This casing encloses the inlet silencer of a blower. It holds a perforated tube, 52 mm in diameter and 173 mm long, with foam round it, and sees 44 kPa of vacuum.

Datum is the tube's axis. At one end the casing seats on a flat face with a 4 mm high locating boss, which may follow the casing's inside. At the other, 182 mm away, it meets a port flange with a 50 mm bore. Two M6 screws, 82 mm apart on a line through the axis that falls 18° toward the fan cover, run from that flange through the casing into the face and pull 8 kN each.

The motor's round fan cover, 128 mm in radius, lies alongside. Its centre is 153 mm to one side and 107 mm above the datum. The floor is 93 mm below. 3,000 are needed a year.

Room beside the fan cover sets the section. The casing is 100 mm wide and reaches 37 mm above the axis, but a square upper corner there would lie 124 mm from the fan cover's centre and hit it. The upper corners are cut off, which brings the nearest point out to more than 132 mm.

It is a one-piece die casting in A380, open at the boss end so that foam and tube slide in. The other end has a 5 mm floor with the 50 mm port and two 6.6 mm screw holes. Inside and outside both taper 1° toward that floor, so the core pulls out and the wall stays 3 mm.

The screws press the casing lengthwise with 16 kN. On about 810 mm² of wall that is 20 MPa, which is low for A380. Both ends are faced flat for their gaskets.

The model, in FreeCAD:

```python
"""Inlet casing. z runs along the tube's axis from the open end, y is up, and the fan cover lies toward +x."""

from math import cos, radians, sin, tan

import FreeCAD as App
import Part
from FreeCAD import Vector

STOCK = 0.6
CLEAR = {5: 5.5, 6: 6.6, 8: 9}
PORT_R = 25
SECTION = [(50, 23, 6), (29, 37, 6), (-29, 37, 6), (-50, 23, 6), (-50, -23, 6), (0, -41, 30), (50, -23, 6)]
CASING_L, CASING_WALL, CASING_END, TIE_R, TIE_ANGLE = 182, 3, 5, 41, 18
CASING_DEPTH = CASING_L - CASING_END
UP = Vector(0, 0, 1)


def polar(r, angle, z=0):
    return Vector(r * cos(radians(angle)), r * sin(radians(angle)), z)


def circle_of(r, start, count, z):
    return [polar(r, start + k * 360 / count, z) for k in range(count)]


def outline(points, z):
    """A wire at the height z through (x, y) corners; the third number rounds that corner."""
    arcs = []
    for before, at, after in zip(points[-1:] + points, points, points[1:] + points[:1]):
        corner, r = Vector(at[0], at[1], z), at[2]
        a = (Vector(before[0], before[1], z) - corner).normalize()
        b = (Vector(after[0], after[1], z) - corner).normalize()
        half = a.getAngle(b) / 2
        middle = corner + (a + b).normalize() * (r / sin(half) - r)
        arcs.append((corner + a * (r / tan(half)), middle, corner + b * (r / tan(half))))
    edges = []
    for arc, following in zip(arcs, arcs[1:] + arcs[:1]):
        edges += [Part.Arc(*arc).toShape(), Part.makeLine(arc[2], following[0])]
    return Part.Wire(edges)


def inset(points, distance):
    """The corners of the outline that runs this distance inside."""
    corners = []
    for before, at, after in zip(points[-1:] + points, points, points[1:] + points[:1]):
        before, corner, after = (Vector(p[0], p[1], 0) for p in (before, at, after))
        a, b = (UP.cross(side).normalize() for side in (corner - before, after - corner))
        corner = corner + (a + b) * (distance / (1 + a.dot(b)))
        corners.append((corner.x, corner.y, at[2] - distance))
    return corners


def drafted(points, root, tip, angle, r):
    """The outline, drawn from z = root up to z = tip and narrowing on the way, with its tip rounded by r."""
    narrowed = inset(points, (tip - root) * tan(radians(angle)))
    solid = Part.makeLoft([outline(points, root), outline(narrowed, tip)], True, True)
    return solid.makeFillet(r, [e for e in solid.Edges if e.CenterOfMass.z > tip - 0.01])


def casing_mouth():
    """The corners of a casing's inside at its open end."""
    return [(x, y, r + 1.5) for x, y, r in inset(SECTION, CASING_WALL)]


def casing_casting():
    casting = drafted(SECTION, -STOCK, CASING_L + STOCK, 1, 1.5)
    casting = casting.cut(drafted(casing_mouth(), -STOCK, CASING_DEPTH, 1, 1.2))
    height = CASING_END + STOCK
    port = Part.makeCone(PORT_R, PORT_R + height * tan(radians(3)), height, Vector(0, 0, CASING_DEPTH))
    return casting.cut(port)


casing = casing_casting()

# tie screws
for at in circle_of(TIE_R, -TIE_ANGLE, 2, CASING_DEPTH - 1):
    casing = casing.cut(Part.makeCylinder(CLEAR[6] / 2, CASING_END + 2, at))

result = casing.common(Part.makeCylinder(65, CASING_L))
Part.show(result)
```
